A drone's camera hangs between two side cheeks. This part joins the cheeks to the roll motor behind the camera and turns with them. Distances are from the motor's rotor face on the roll axis, forward positive.

- Motor: 20 mm across, with a centring pilot 7.97 mm wide and 1 mm high, and three M1.6 threads on a 7 mm radius. Two leads, 1.2 and 1.6 mm thick, leave its hollow shaft and go out through an opening in a cheek, 3.4 mm high on the axis and from 2.8 to 8.2 mm forward.
- Cheeks: flat, 13 mm high, inner faces 31.5 mm each side. Each has two 1.8 mm holes at 5.5 mm forward, and two places for 2 mm dowels at 2.1 mm forward, all 3.7 mm above and below the axis.
- The motor's fixed housing, 25 mm across, ends at -4.7 mm. Keep dust out of the gap.
- Roll range 35 degrees each way; it must stop by 40, on a neck 12 mm wide that stands 12 mm above the axis, from -4.7 to -10 mm.
- Room: 11 mm forward, but only 7.8 mm within 3 mm of each cheek, where the cheek's ribs begin.
- Load under 0.1 kg, 0.015 N m. 6,000 a year.

Every gram here has to be turned by a small motor, so the yoke is a thin aluminium die casting, A380, and only its holes and end faces are machined. The ends are drawn without draft, so they are cast 0.5 mm long with 2 degrees of draft and milled to length.

It is a hollow bar 63 mm long, 13 mm high and 7.5 mm deep, swelling to a 25 mm disc at the motor. Walls are about 1.5 mm and the motor's floor is 1.3 mm. A reamed 8 mm hole takes the motor's pilot, with three screw holes round it.

The last 6 mm at each end stays solid for the M1.6 threads and the dowel holes. The dowels set the cheek's position, so the screws only clamp. A slot 3.6 mm high runs out through both ends between the threads, and the leads lie in it.

Behind the disc a rim reaches back 3.9 mm over the motor and leaves 0.8 mm to the fixed housing. Left open, even a gap of 0.4 mm would stop grit but not fine dust, so a soft felt ring, 24.4 mm outside, 22 mm inside and 1 mm thick, is glued on the rim's end and slides on the housing. It is squeezed by 0.2 mm, and so stays closed until the castings and the motor together open the gap by that much; a 0.5 mm ring in a 0.4 mm gap would have only 0.1 mm to give. Pressed with 0.3 N, at a friction of 0.3, it would drag with about 0.001 N m; that is still to be tried on the motor. Two lugs on the rim reach back 7 mm and meet the neck at about 38 degrees, so the stop needs no extra part.

CAD program (build123d, mm):

```python
"""Roll yoke."""

import math
from build123d import *

DRAFT = 1
PIN_DRAFT = 0.6
ROLL_FACE = -84.5
PITCH_FACE = 23.5
GIMBAL_MOTOR_D, GIMBAL_MOTOR_H, GIMBAL_SCREW_R = 20, 8, 7
FLOOR = 1.3
FINE_CLEAR = 1.8
FINE_THREAD = 1.6
CABLE_WAY = 3.4
PILOT_BORE = 8
CAST_OUT, CAST_IN = 2, 4  # draft of the die castings
ROLL_LUG, ROLL_LUG_D, ROLL_LUG_REACH = (13.4, 5.5), 2.2, 7
ROLL_R, ROLL_SEAM, YOKE_FRONT, YOKE_HALF = 12.5, -80, -92, 6.5
YOKE_SCREW_Y = -90
YOKE_DOWEL_Y = -86.6
YOKE_SCREW_Z = 3.7
DOWEL = (2, 6)
FELT, FELT_SQUEEZE = (24.4, 22, 1), 0.2  # dust ring glued on the rim's end: outside, inside, thickness; how far the fixed housing presses it
FORK_X = PITCH_FACE + GIMBAL_MOTOR_H


def tan(degrees):
    return math.tan(math.radians(degrees))


def outline(points, inset=0):
    """The face inside a polygon with rounded corners, drawn in by inset."""
    spots = [Vector(*p[:2]) for p in points]
    hand = math.copysign(1, sum(a.cross(b).Z for a, b in zip(spots, spots[1:] + spots[:1])))
    corners = []
    for k, spot in enumerate(spots):
        a, b = (spot - spots[k - 1]).normalized(), (spots[(k + 1) % len(spots)] - spot).normalized()
        spot += Vector(0, 0, hand).cross(a + b) * (inset / (1 + a.dot(b)))
        radius = max(points[k][2] - inset * math.copysign(1, hand * a.cross(b).Z), 0.3) if len(points[k]) > 2 else 0
        reach = radius * abs(a.cross(b).Z) / (1 + a.dot(b))
        corners.append((spot - a * reach, a, spot + b * reach))
    edges = []
    for (start, way, end), following in zip(corners, corners[1:] + corners[:1]):
        if (end - start).length > 1e-6:
            edges.append(Edge.make_tangent_arc(start, way, end))
        if (following[0] - end).length > 1e-6:
            edges.append(Edge.make_line(end, following[0]))
    return Face(Wire(edges))


def oblong(size, radius, at=(0, 0)):
    return [(at[0] + i * size[0] / 2, at[1] + j * size[1] / 2, radius) for i, j in ((-1, -1), (1, -1), (1, 1), (-1, 1))]


def drafted(points, root, tip, draft=DRAFT, inset=0, true_at=None):
    """An outline drawn along z from root to tip, narrowing by its draft; it has its size at the root, or at true_at."""
    face = outline(points, inset - (0 if true_at is None else abs(true_at - root) * tan(draft)))
    if not draft:
        return Pos(0, 0, root) * Solid.extrude(face, (0, 0, tip - root))
    solid = Solid.extrude_taper(face if face.normal_at().Z > 0 else -face, (0, 0, abs(tip - root)), draft)
    return Pos(0, 0, root) * (solid if solid.center().Z * (tip - root) > 0 else solid.mirror(Plane.XY))


def peg(at, root, tip, d, draft=PIN_DRAFT):
    """A boss, or the pin that cores a hole: d across at its tip."""
    plane, height = Plane((*at[:2], root), z_dir=(0, 0, tip - root)), abs(tip - root)
    return Solid.make_cone(d / 2 + height * tan(draft), d / 2, height, plane) if draft else Solid.make_cylinder(d / 2, height, plane)


def blunt(tool, end, radius=0.5):
    """A pocket's tool with a radius round its lower (0) or upper (-1) end."""
    return tool.fillet(radius, tool.faces().sort_by(Axis.Z)[end].edges())


def wall_boss(at, d, toward):
    """The outline of a boss that is joined to a wall at its full width."""
    way = (Vector(*toward) - Vector(*at[:2])).normalized()
    across, back = Vector(-way.Y, way.X) * (d / 2), Vector(*at[:2]) - way * (d / 2)
    return [(*tuple(p)[:2], *r) for p, r in ((back + across, [d / 2 - 0.01]), (back - across, [d / 2 - 0.01]), (Vector(*toward) - across, []), (Vector(*toward) + across, []))]


def block(x0, x1, y0, y1, z0, z1):
    return Solid.make_box(abs(x1 - x0), abs(y1 - y0), abs(z1 - z0), Plane((min(x0, x1), min(y0, y1), min(z0, z1))))


def pairs(spots):
    return [(side * p[0], *p[1:]) for p in spots for side in (1, -1)]


def ring(radius, count, start=0):
    return [(radius * math.cos(a := math.radians(start + 360 * k / count)), radius * math.sin(a)) for k in range(count)]


def twin(*shapes):
    """Features of the left side and their mirror images on the right."""
    return [*shapes, *(s.mirror(Plane.YZ) for s in shapes)]


YAW_SCREWS = ring(GIMBAL_SCREW_R, 3, -90)  # none stands in the leads' way


def yoke_outline(inset=0, reach=FORK_X + 3):
    with BuildSketch(mode=Mode.PRIVATE) as sketch:
        Circle(ROLL_R - inset)
        Rectangle(2 * reach, 2 * (YOKE_HALF - inset))
        fillet([v for v in sketch.vertices() if abs(v.X) < ROLL_R], 2)
    return sketch.face()


YOKE_HOLES = [(Plane.XY.offset(FLOOR), YAW_SCREWS, FINE_CLEAR, FLOOR + 0.3)]
YOKE_ENDS = [Plane((side * FORK_X, 0, 0), x_dir=(0, 1, 0), z_dir=(side, 0, 0)) for side in (1, -1)]
YOKE_THREADS = [(end.shift_origin(end.origin + (0, 0, ROLL_FACE - YOKE_SCREW_Y)), pairs([(YOKE_SCREW_Z, 0)]), FINE_THREAD, 7) for end in YOKE_ENDS]
YOKE_BORES = [(Plane.XY.offset(FLOOR), [(0, 0)], PILOT_BORE, FLOOR + 1),
              *((end.shift_origin(end.origin + (0, 0, ROLL_FACE - YOKE_DOWEL_Y)), pairs([(YOKE_SCREW_Z, 0)]), DOWEL[0] - 0.02, 7) for end in YOKE_ENDS)]


def roll_yoke_casting():
    """Built along the roll axis: z points forward from the rotor's face."""
    depth = ROLL_FACE - YOKE_FRONT
    rim = ROLL_FACE - ROLL_SEAM - 0.2 + FELT[2] - FELT_SQUEEZE  # leaves room for the felt before the fixed housing
    with BuildPart() as yoke:
        extrude(yoke_outline(), depth, taper=CAST_OUT)
        add(peg((0, 0), 0, rim, 2 * ROLL_R - 0.4, 2.6))
        # lugs that stop on the neck
        add(twin(drafted(wall_boss(ROLL_LUG, ROLL_LUG_D + 0.6, (0.8 * ROLL_LUG[0], 0.8 * ROLL_LUG[1])), 0, rim + 0.3, CAST_OUT), peg(ROLL_LUG, -2, -ROLL_LUG_REACH, ROLL_LUG_D - 0.2, CAST_OUT)))
        add(block(-FORK_X, FORK_X, -20, 20, -20, 20), mode=Mode.INTERSECT)
        add(blunt(extrude(Pos(0, 0, depth) * yoke_outline(1.5, FORK_X - 6.2), FLOOR - depth, taper=CAST_IN, mode=Mode.PRIVATE), 0), mode=Mode.SUBTRACT)
        add(blunt(peg((0, 0), -6, 0, GIMBAL_MOTOR_D + 1.1, CAST_IN + 1), -1), mode=Mode.SUBTRACT)
        add(drafted(oblong((2 * FORK_X + 8, CABLE_WAY + 0.2), 0.8), depth + 0.5, 2.6, CAST_IN, 0, depth), mode=Mode.SUBTRACT)  # the leads' way through the ends
    return yoke.part


casting = roll_yoke_casting()
holes = YOKE_HOLES + YOKE_THREADS + YOKE_BORES

with BuildPart() as part:
    add(casting)
    for plane, spots, d, depth in holes:
        with BuildSketch(plane):
            with Locations(*spots):
                Circle(d / 2)
        extrude(amount=-depth, mode=Mode.SUBTRACT)

result = part.part
```
